Four vertical rods guide each lifting axle of a heavy transporter. Design the bearing in which a rod slides, 384 a year.

The rods are hard-chromed, 50.8 mm in diameter, and enter from above during assembly. The bearing goes into a steel block 150 mm thick. Its bore is 60 mm from the top face down to 122 mm, then opens to 62 mm. Each rod stands 136 mm from the block's centre, where a cylinder collar of 190 mm diameter rests on the top face. The stroke is 140 mm at 3 mm/s, a few times an hour. Steering pushes the rod sideways with up to 13.3 kN and tilts it with up to 1.9 kN m. Dust is present. The bearing must not work its way down through the block.

Tilt matters more here than the side force, so the bearing is long. Over 120 mm of bore, 13.3 kN gives 2.2 MPa on average, and 1.9 kN m adds about 16 MPa at the ends. Greased phosphor bronze takes that at 3 mm/s and is kind to the chromed rod. The sleeve has no grease way and no wiper, so at each service the bare rod above it is wiped clean and greased, with the transporter empty, fully raised and propped on stands under its frame, because the rods are reached from beneath and the rams alone must not hold it over anyone. Once the stands are out, the 140 mm stroke carries the grease through all 120 mm of bore. Dust that settles on the rod in between still gets in and wears the bronze.

The sleeve is turned from cast bronze tube, with bore and outside from one chucking so they run true. The outside is 60.06 mm, a press fit in the block. The bore is cut to 50.96 mm, because pressing closes it by most of the 0.06 mm and about 0.1 mm of play must remain. A flange of 68 x 5 mm lands on the block's top face and stops the sleeve from going through; it clears the cylinder collar by 7 mm. The top of the bore has a bevel 3 mm long to catch the rod at assembly, and the lower outside end is tapered to start the press.

The model, in FreeCAD:

```python
"""Guide sleeve."""

import FreeCAD as App
import Part
from FreeCAD import Vector

ROD_D = 50.8
SLEEVE_D = 60
SLEEVE_L = 120
SLEEVE_FLANGE = (68, 5)
PRESS = 0.06
RUNNING = 0.16


def half_section(points):
    """The section of a round piece from (diameter, z) points."""
    corners = [Vector(d / 2, 0, z) for d, z in points]
    return Part.Face(Part.makePolygon(corners + corners[:1]))


SLEEVE_SECTION = [(ROD_D + RUNNING, 2 - SLEEVE_L), (ROD_D + RUNNING + 2, -SLEEVE_L), (SLEEVE_D - 1, -SLEEVE_L), (SLEEVE_D + PRESS, 2 - SLEEVE_L), (SLEEVE_D + PRESS, 0),
                  (SLEEVE_FLANGE[0], 0), (SLEEVE_FLANGE[0], SLEEVE_FLANGE[1]), (ROD_D + RUNNING + 4, SLEEVE_FLANGE[1]), (ROD_D + RUNNING, SLEEVE_FLANGE[1] - 3)]

result = half_section(SLEEVE_SECTION).revolve(Vector(0, 0, 0), Vector(0, 0, 1), 360)
Part.show(result)
```
